- Upper half of an underwater drone's flooded skin. It covers a 90 mm hull (axis z 61, y -107 to 97) and foam.
- Datum: x to port, y aft, z up.
- Lower half: meets at z 63; screws rise at (±116, -100), (±114, -8), (±89, 93), (±46, 168).
- Frame: top at z 82; screws rise at (±56, -84), (±56, 76), (±24, 145).
- Nose: seam at z 63 through (0, -144), (±60, -130), (±125, -107), 0.12 mm aft per mm up; lug screws at (±38, -128), top z 82.4.
- Ducts, 74.4 across and 40 long, up to 1° out of true: (±125, -51.5, 76.5) leaning 30° inboard; (±112, 47.5, 104.5) along y, each on a 20 mm wide foot that reaches 45 mm from the duct's axis, 35° inboard of straight down; (±87.5, 141.5, 48) leaning 30° outboard. The front and rear pairs are in place before this half goes on.
- Tail: 33 mm stem through (0, 150, 92.5), leaning 30° aft; 12 mm socket along y at z 63, with a flat 5.2 mm from its axis to starboard.
- Loads: knocks, and a share of a 500 N tether haul at the stem.
- Sea water; 1,500 a year.

The skin floods, so it carries knocks and not depth pressure. That allows a 2.5 mm wall in PC-ABS, painted. With double curvature and 1,500 a year, injection moulding fits. The mould opens along z, so openings are shaped to face up or down, and the tail socket's hole is split at the seam.

Sixteen bosses, 6.4 mm at their tips, take the screws from below. The eight at the seam reach 1.5 mm past it and locate the lower half. The pair beside the stem lets the shell share the tether's pull.

Each duct gets 1.2 mm of clearance for its 1° of error. The middle ducts cut down to z 66.1, which leaves only 3 mm of shell above the seam, so that strip is thickened inward to a 6.5 mm sill. Troughs and dents lead water through the ducts. Fourteen 2.6 mm vents let trapped air out as the vehicle dives.

CAD program (build123d, mm):

```python
"""Upper shell."""

import functools
import math
from build123d import *

SPLIT_Z = 63  # where the shell halves meet
WALL = 2.5
DRAFT = 0.75
SHADOW = 0.1  # half the shadow gap at each seam
BODY_ROWS = [(-179, 8, 4, 4), (-178, 57, 24, 32), (-130, 128, 57, 60), (-45, 142, 70, 68), (45, 117, 68, 65), (135, 93, 53, 54), (192, 84, 12, 31), (193, 6, 3, 3)]
CHEEK_ROWS = [(-153, 36, 4, 4), (-151, 117, 24, 25), (-115, 147, 39, 35), (-50, 142, 59, 50), (10, 143, 56, 56), (45, 70, 10, 10)]
BODY_FULL = ((0.34, 0.53, 0.96), (0.43, 0.74, 0.83))
CHEEK_FULL = ((0.49, 0.97, 1.03), (0.35, 0.73, 1.2))
STATIONS = 16
DROOP, DROOP_FROM = 4, -60  # the widest line sinks toward the nose
SEAM_PLAN = [(0, -144), (30, -141), (60, -130), (84, -118), (100, -113.5), (125, -107), (150, -98)]
SEAM_LEAN = 0.12
RIDGE_PLAN = [(33, -136), (51, -10), (24, 128)]  # control points, the same on back and belly
RIDGE_W, RIDGE_H, RIDGE_ROOT = 8, 1.2, 0.6
RIDGE_SINK = (1.4, 0.55, 0.15, 0, 0, 0, 0, 0, 0, 0.15, 0.55, 1.4)  # the ridges fade at both ends
VENT_D, VENT_PITCH_X, VENT_PITCH_Y, VENT_Y = 2.6, 9.2, 8.4, 101
TAIL_Y, TAIL_D, TAIL_ROOT_Y, TAIL_ROOT_D, TAIL_PANEL = 195, 23, 170, 38, 3  # boss for the tether socket
SHELL_SCREWS = [(116, -100), (114, -8), (89, 93), (46, 168)]
DECK_SCREWS = [(56, -84), (56, 76), (24, 145)]  # the last pair lets the shell share the tether's pull on the stem
BOSS_D = 6.4
PILOT_D = 2.35
SPIGOT_H = 1.5
BROW_SCREW, BROW_LUG_Z, BROW_LUG_T = (38, -128), 80, 2.4
SILL_T = 6.5  # the upper shell's edge under the middle ducts
CANT, CLOCK = 30, 35
FRONT_AT, MIDDLE_AT, REAR_AT = (125, -51.5, 76.5), (112, 47.5, 104.5), (87.5, 141.5, 48)
DUCT_L = 40
DUCT_D = 74.4
DUCT_CREST_Z = -4
DUCT_INLET_D = 70.6
DUCT_OUTLET_D = 69.8
DUCT_GAP, SCOOP_D, RAMP_L, RAMP_D, DUCT_WAY = 1.2, 65.6, 13, 47, (44.8, 38.9)  # the gap takes a duct that stands a degree out of true
FOOT_X = 45
FOOT_W = 20
GUSSET_X, GUSSET_L = 32, 37  # the foot's cheeks spread to this length on the ring
HULL_Z = 61
LEDGE_H = 18
FRAME_T = 3
DECK_Z = HULL_Z + LEDGE_H
DECK_TOP = DECK_Z + FRAME_T
STEM_AT = (0, 150, 92.5)
STEM_LEAN = 30
STEM_D = 33
SOCKET_D = 12
SOCKET_FLAT = 5.2  # from the axis; it keeps the socket from turning
SIDES = (1, -1)
FAR = 250


def sin(angle):
    return math.sin(math.radians(angle))


def cos(angle):
    return math.cos(math.radians(angle))


def tan(angle):
    return math.tan(math.radians(angle))


def both(spots):
    """Each spot to port, then to starboard."""
    return [(side * spot[0], *spot[1:]) for spot in spots for side in SIDES]


def sided(side, origin, x_dir, z_dir):
    return Plane(*[(side * v[0], v[1], v[2]) for v in (origin, x_dir, z_dir)])


THRUSTERS = [sided(side, *place) for place in (
    (FRONT_AT, (-cos(CANT), 0, -sin(CANT)), (-sin(CANT), 0, cos(CANT))),
    (MIDDLE_AT, (-sin(CLOCK), 0, -cos(CLOCK)), (0, 1, 0)),
    (REAR_AT, (-cos(CANT) * sin(CLOCK), -cos(CLOCK), sin(CANT) * sin(CLOCK)), (sin(CANT), 0, cos(CANT))),
) for side in SIDES]
STEM = Plane(STEM_AT, (1, 0, 0), (0, sin(STEM_LEAN), cos(STEM_LEAN)))
SOCKET = Plane((0, TAIL_Y - TAIL_PANEL, SPLIT_Z), (-1, 0, 0), (0, 1, 0))


def turned(outline):
    """A solid of revolution about z from its (radius, z) outline."""
    with BuildPart() as solid:
        with BuildSketch(Plane.XZ):
            Polygon(*outline, align=None)
        revolve(axis=Axis.Z)
    return solid.part


def post(d, start, end, draft=DRAFT):
    """A moulded boss or core pin along z: d across at its free end, start, and thicker toward end."""
    return turned([(0, start), (d / 2, start), (d / 2 + abs(end - start) * tan(draft), end), (0, end)])


def rod(d, start, end):
    return post(d, start, end, 0)


def block(x, y, z):
    """A box between two values on each axis."""
    return Solid.make_box(abs(x[1] - x[0]), abs(y[1] - y[0]), abs(z[1] - z[0]), Plane((min(x), min(y), min(z))))


def mirrored(solids):
    return solids + [solid.mirror(Plane.YZ) for solid in solids]


def blend(rows, t):
    """The row at t, 0 to 1, on the curve that these control rows span."""
    while len(rows) > 1:
        rows = [[a + (b - a) * t for a, b in zip(p, q)] for p, q in zip(rows, rows[1:])]
    return rows[0]


def row_at(rows, value):
    """The row on that curve whose first figure has this value."""
    low, high = (0, 1) if rows[0][0] < rows[-1][0] else (1, 0)
    for _ in range(30):
        t = (low + high) / 2
        low, high = (t, high) if blend(rows, t)[0] < value else (low, t)
    return blend(rows, t)


def arch(rise, reach, shoulder):
    """Control points of an arch that is 2 wide and 1 high."""
    crown = (64 - 12 * rise - 30 * shoulder) / 20
    return [(1, 0), (1, rise), (reach, shoulder), (0, crown), (-reach, shoulder), (-1, rise), (-1, 0)]


def widest(y, droop):
    return SPLIT_Z - droop * max((y - DROOP_FROM) / (BODY_ROWS[0][0] - DROOP_FROM), 0) ** 2


LOFTS = ((BODY_ROWS, BODY_FULL, DROOP), (CHEEK_ROWS, CHEEK_FULL, 0))


def skin_z(x, y, way):
    """Height of the back (way 1) or the belly (way -1) over a spot."""
    found = []
    for rows, full, droop in LOFTS:
        _, half, up, down = row_at(rows, y)
        if rows[0][0] < y < rows[-1][0] and abs(x) < half:
            found.append(widest(y, droop) + row_at(arch(*full[way < 0]), x / half)[1] * (up if way > 0 else -down))
    return max(found) if way > 0 else min(found)


def lofted(rows, full, droop, inset):
    stations = [blend(rows, k / STATIONS) for k in range(STATIONS + 1)]
    middle, reach = (rows[0][0] + rows[-1][0]) / 2, (rows[-1][0] - rows[0][0]) / 2
    shrink = [1 - inset / max(s[k] for s in stations) for k in (1, 2, 3)]
    sections = []
    for y, *sizes in stations:
        y = middle + (y - middle) * (1 - inset / reach)
        half, *heights = (size * f for size, f in zip(sizes, shrink))
        sections.append(Wire([Edge.make_bezier(*[(way * half * u, y, widest(y, droop) + way * high * v) for u, v in arch(*form)]) for way, high, form in zip(SIDES, heights, full)]))
    return Solid.make_loft(sections)


@functools.cache
def skin(inset):
    """Body and cheeks as one solid, so much smaller all round."""
    with BuildPart() as solid:
        for form in LOFTS:
            add(lofted(*form, inset))
    return solid.part


def ridge(side, way):
    sections, foot = [], RIDGE_W / 2 * (1 + RIDGE_ROOT / RIDGE_H)
    for k, sink in enumerate(RIDGE_SINK):
        x, y = blend(RIDGE_PLAN, k / (len(RIDGE_SINK) - 1))
        corners = [(x - foot, -RIDGE_ROOT), (x, RIDGE_H), (x + foot, -RIDGE_ROOT)]
        sections.append(Wire.make_polygon([(side * u, y, skin_z(u, y, way) + way * (high - sink)) for u, high in corners]))
    return Solid.make_loft(sections)


def ahead_of_seam(shift):
    """All that lies ahead of the nose seam, moved aft by shift."""
    low = -SPLIT_Z
    plan = [(x, y + shift + SEAM_LEAN * 2 * low, low) for x, y in [(-x, y) for x, y in SEAM_PLAN[:0:-1]] + SEAM_PLAN]
    with BuildPart() as solid:
        with BuildLine() as outline:
            Spline(*plan)
            Polyline(plan[-1], (plan[-1][0], -FAR, low), (plan[0][0], -FAR, low), plan[0])
        extrude(Face(outline.wire()), FAR, dir=(0, SEAM_LEAN, 1))
    return solid.part


def shell_half(way):
    return block((-FAR, FAR), (-FAR, FAR), (SPLIT_Z + way * SHADOW, SPLIT_Z + way * FAR))


@functools.cache
def shell_outside(way):
    """The skin with the ridges of one half and the tail boss."""
    with BuildPart() as solid:
        add(skin(0))
        add([ridge(side, way) for side in SIDES])
        add(SOCKET * turned([(0, TAIL_PANEL), (TAIL_D / 2, TAIL_PANEL), (TAIL_ROOT_D / 2, TAIL_ROOT_Y - TAIL_Y + TAIL_PANEL), (0, TAIL_ROOT_Y - TAIL_Y + TAIL_PANEL)]))
    return solid.part


@functools.cache
def shell_inside():
    root = TAIL_ROOT_Y - TAIL_Y + TAIL_PANEL
    with BuildPart() as solid:
        add(skin(WALL))
        add(SOCKET * turned([(0, 0), (TAIL_D / 2 - WALL + 0.8, 0), (TAIL_ROOT_D / 2 - WALL, root), (0, root)]))
    return solid.part


def duct_room():
    """The room that a duct takes in the shells."""
    end = DUCT_L / 2 + DUCT_GAP
    inlet, crest, outlet = (DUCT_INLET_D / 2 + DUCT_GAP, -end), (DUCT_D / 2 + DUCT_GAP, DUCT_CREST_Z), (DUCT_OUTLET_D / 2 + DUCT_GAP, end)
    with BuildPart() as solid:
        with BuildSketch(Plane.XZ):
            with BuildLine():
                TangentArc(crest, inlet, tangent=(0, -1))
                TangentArc(crest, outlet, tangent=(0, 1))
                Polyline(outlet, (0, end), (0, -end), inlet)
            make_face()
        revolve(axis=Axis.Z)
    return solid.part


def foot_room():
    return block((GUSSET_X, FOOT_X + 1), (-FOOT_W / 2 - DUCT_GAP - 0.2, FOOT_W / 2 + DUCT_GAP + 0.2), (-GUSSET_L / 2, GUSSET_L / 2))


def duct_way(place, way, start):
    """Room for a shell to pass a canted duct as it goes on, from this level of the duct toward the other shell."""
    with BuildPart() as room:
        for high in (-1, DUCT_L):
            with BuildSketch(Plane((place.origin.X, place.origin.Y, SPLIT_Z + way * high))):
                Ellipse(*[half - high * tan(DRAFT) for half in DUCT_WAY])
        loft(ruled=True)
        add(place * rod(2 * DUCT_D, start, -way * DUCT_L * 1.5), mode=Mode.INTERSECT)
    return room.part


def scoop(way, wall=0):
    """The water's way out of one end of a canted duct; with a wall, the back of that trough."""
    start = DUCT_L / 2 + (-1 if wall else 0)
    return rod(SCOOP_D + 2 * wall, way * start, way * DUCT_L * 1.6)


def ramp(way, wall=0):
    """The dent that leads the water into or out of a middle duct."""
    start, end = DUCT_L / 2, DUCT_L / 2 + RAMP_L
    grow = wall * math.hypot(1, (SCOOP_D - RAMP_D) / 2 / RAMP_L)
    return turned([(0, way * start), (SCOOP_D / 2 + grow, way * start), (RAMP_D / 2 + grow, way * end), (RAMP_D / 2, way * (end + 2 * wall + 0.1)), (0, way * (end + 2 * wall + 0.1))] if wall else
                  [(0, way * start), (SCOOP_D / 2, way * start), (RAMP_D / 2, way * end), (0, way * end)])


def socket_hole():
    return SOCKET * (rod(SOCKET_D + 0.3, -1, TAIL_PANEL + 1) & block((-FAR, SOCKET_FLAT + 0.15), (-FAR, FAR), (-FAR, FAR)))


def upper_bosses():
    """x, y and the height of the free end."""
    return ([(x, y, SPLIT_Z - SPIGOT_H) for x, y in both(SHELL_SCREWS)] + [(x, y, DECK_TOP) for x, y in both(DECK_SCREWS)] +
            [(x, y, BROW_LUG_Z + BROW_LUG_T) for x, y in both([BROW_SCREW])])


def pilot_hole(x, y, z):
    """It has its size where the thread bites, and draft from there."""
    end = min(skin_z(abs(x) + PILOT_D, y, 1) - WALL, z + 7 * PILOT_D)
    return Pos(x, y) * post(PILOT_D - 2 * (end - z - PILOT_D) * tan(0.6), end, z - 1, 0.6)


@functools.cache
def upper_room():
    """The inside of the upper shell, less its bosses, its sills and the walls of scoops and dents."""
    with BuildPart() as room:
        add(shell_inside())
        add([place * scoop(1, WALL) for place in THRUSTERS[:2]] + [place * ramp(way, WALL) for place in THRUSTERS[2:4] for way in SIDES], mode=Mode.SUBTRACT)
        add(mirrored([block((90, FAR), (MIDDLE_AT[1] - DUCT_L / 2, MIDDLE_AT[1] + DUCT_L / 2), (SPLIT_Z - 1, MIDDLE_AT[2])) - skin(SILL_T)]), mode=Mode.SUBTRACT)
        add([Pos(x, y) * post(BOSS_D, z, skin_z(x, y, 1) + BOSS_D) for x, y, z in upper_bosses()], mode=Mode.SUBTRACT)
        add([pilot_hole(*boss) for boss in upper_bosses()])
    return room.part


def upper_openings():
    """Openings whose walls look upward, and those whose walls look downward."""
    vents = [((column - 1.5) * VENT_PITCH_X, VENT_Y + (row - 1.5) * VENT_PITCH_Y) for column in range(4) for row in range(4 if column in (1, 2) else 3)]
    upward = ([place * scoop(1) for place in THRUSTERS[:2]] + [place * room for place in THRUSTERS[2:4] for room in (duct_room(), foot_room())] +
              [place * ramp(way) for place in THRUSTERS[2:4] for way in SIDES] + [Pos(x, y) * rod(VENT_D, skin_z(x, y, 1) - 2 * WALL, FAR / 2) for x, y in vents])
    downward = ([place * duct_room() for place in THRUSTERS[:2] + THRUSTERS[4:]] + [place * scoop(1) for place in THRUSTERS[4:]] +
                [duct_way(place, 1, DUCT_CREST_Z) for place in THRUSTERS[:2]] + [socket_hole()])
    return upward, downward


def stem_hole():
    return STEM * rod(STEM_D + 0.6, -3 * WALL, 3 * WALL)


def shell_spigots():
    return [Pos(x, y) * post(BOSS_D, z, SPLIT_Z + 1) - pilot_hole(x, y, z) for x, y, z in upper_bosses() if z < SPLIT_Z]


@functools.cache
def make_upper_shell():
    with BuildPart() as shell:
        add(shell_outside(1))
        add(shell_half(1), mode=Mode.INTERSECT)
        add(upper_room(), mode=Mode.SUBTRACT)
        add(ahead_of_seam(SHADOW), mode=Mode.SUBTRACT)
        for openings in upper_openings():
            add(openings, mode=Mode.SUBTRACT)
        add(stem_hole(), mode=Mode.SUBTRACT)
        add(shell_spigots())
    return shell.part


result = make_upper_shell()
```
